An arm stops a robot's wheel reducer from spinning round its axle. The arm's far end holds a polyurethane bush, which has to be fixed to the frame. This part joins the two.

- Bush: 16 mm bore, 25 mm outside, 15 mm long. The arm is 10 mm thick, centred on it.
- Frame side: a flat boss 20 mm across with an M8 thread. After welding, the thread can lie 1 mm off in any direction.
- Other side: a washer 24 mm across with an 8.4 mm hole, under the screw's head.
- The screw is tightened to 20 N·m, which clamps with 12.5 kN.
- The arm pulls sideways with up to 480 N, in both directions.
- The bush must not be squeezed by the screw, nor walk off.

Needed: 200 a year.

The screw's clamp force has to go through metal, so the sleeve is a rigid tube through the bush with a flange at the frame end. Its barrel is 16 mm across and 15 mm long, the same as the bush. Flange and washer therefore shut the bush in without crushing it.

The bore is 10 mm for an M8 screw, which gives the 1 mm of shift that the welded boss needs. Once tightened, friction holds the position: 0.15 x 12.5 kN = 1.9 kN, against 480 N.

The 10 mm bore leaves 102 MPa in the barrel, and 116 MPa at the end face, where a small lead-in helps the bush on. Stainless 303 carries that, and turns and parts off cleanly from bar. The flange is 2 mm thick and 25 mm across, to cover the bush's whole end.

CAD program (FreeCAD, mm):

```python
"""Anchor sleeve. Carries a torque arm's bush, and shuts it in between its flange and the screw's washer."""

import FreeCAD as App
import Part
from FreeCAD import Vector

ARM_BUSH = (25, 15)
ANCHOR_SLEEVE, ANCHOR_FLANGE = (10, 16), 2  # its wide bore takes up the weldment's scatter
SHOULDER_EDGE = 0.3


def turned(points):
    """A body of revolution about z, from (diameter, z) points."""
    section = [Vector(d / 2, 0, z) for d, z in points]
    face = Part.Face(Part.makePolygon(section + section[:1]))
    return face.revolve(Vector(0, 0, 0), Vector(0, 0, 1), 360)


(bore, d), c, top = ANCHOR_SLEEVE, SHOULDER_EDGE, ANCHOR_FLANGE + ARM_BUSH[1]
sleeve = turned([(bore, 0), (ARM_BUSH[0], 0), (ARM_BUSH[0], ANCHOR_FLANGE), (d, ANCHOR_FLANGE), (d, top - 3 * c), (d - 2 * c, top), (bore, top)])

result = sleeve
Part.show(result)
```
